A gantry's vertical ram is guided by rollers that run on a track along its back. Design one length of the plain track; two stand end to end, each 706.9 mm long.

Sizes are from the ram's middle line and its back face. The ram is 140 mm wide; its corners are chamfered by 6 mm, so its back is flat only to x = 64 mm. An edge roller, 35 mm in diameter and 15.9 mm wide, runs at x = 96 mm, with its middle 10 mm off the back face. Pairs of the same rollers, centred on x = 87 mm, grip the track from front and back with a gap of 20.06 mm between them. A drive pinion on the other side reaches to x = 27 mm.

The ram has seven M8 threads at x = 54 mm, 101 mm apart, the first 50.5 mm from the end. On the same line, 6 mm pins stand 101 mm from each end. They are pressed into the track and enter reamed holes in the ram, where one pin's relieved end leaves 0.15 mm either way along the track. A roller presses with up to 3 kN, and the ram moves at 1 m/s. Dust is present. Yearly number: 160.

Rolling contact calls for a hard, straight edge. I use 100Cr6 flat bar: it is drilled and counterbored, the running edge and the faces beside it are induction hardened, and all four sides are ground afterwards to remove distortion.

The section is 63 × 20 mm. Its thickness fits between the paired rollers with 0.06 mm to spare. The outer edge lies at x = 96 mm; the inner edge, at 33 mm, clears the pinion by 6 mm.

The track overhangs the ram by 26 mm, so rollers can reach both faces. With 3 kN toward the ram, at 23 mm from the edge of its flat back, and only a 16 mm strip counted, bending is 65 MPa. Away from the ram, the lever to the screws is 33 mm, and bending is 93 MPa. Both are far below the steel's yield point.

Seven 9 mm holes have counterbores 14 mm wide and 8.6 mm deep, which sink M8 heads below the surface. Two reamed 6 mm holes take the pins, so a replaced length returns to its line.

The model, in CadQuery:

```python
"""Ram track.

x runs along the track from one end. y = 0 lies at the brief's x = 36, and -y points outward, so the running edge is y = -60.
z = 0 lies on the ram's back face.
"""

import math
import cadquery as cq

SCREW_PITCH = 100
MODULE = 3
TOOTH_PITCH = math.pi * MODULE
RAM_PORT = 51
Z_TRACK_L, Z_TRACK_W, Z_TRACK_T, Z_TRACK_EDGE = 75 * TOOTH_PITCH, 63, 20, 96
Z_TRACK_BACK = Z_TRACK_W - MODULE  # from y = 0 to the running edge
Z_TRACK_LINE = RAM_PORT + 3
TRACK_DOWEL = (6, 24)
M8_CLEARANCE, M8_HEAD = 9, 13


def row(length):
    """Screw stations along a track."""
    count = round(length / SCREW_PITCH)
    return [length * (k + 0.5) / count for k in range(count)]


Z_TRACK_SCREW, Z_DOWELS = Z_TRACK_EDGE - Z_TRACK_LINE - Z_TRACK_BACK, [Z_TRACK_L * k / 7 for k in (1, 6)]

result = (
    cq.Workplane("XY", origin=(0, -Z_TRACK_BACK, 0))
    .box(Z_TRACK_L, Z_TRACK_W, Z_TRACK_T, centered=False)
    .faces(">Z")
    .workplane(origin=(0, 0, Z_TRACK_T))
    .pushPoints([(x, Z_TRACK_SCREW) for x in row(Z_TRACK_L)])
    .cboreHole(M8_CLEARANCE, M8_HEAD + 1, 8.6)
    .pushPoints([(x, Z_TRACK_SCREW) for x in Z_DOWELS])
    .hole(TRACK_DOWEL[0])
)
```
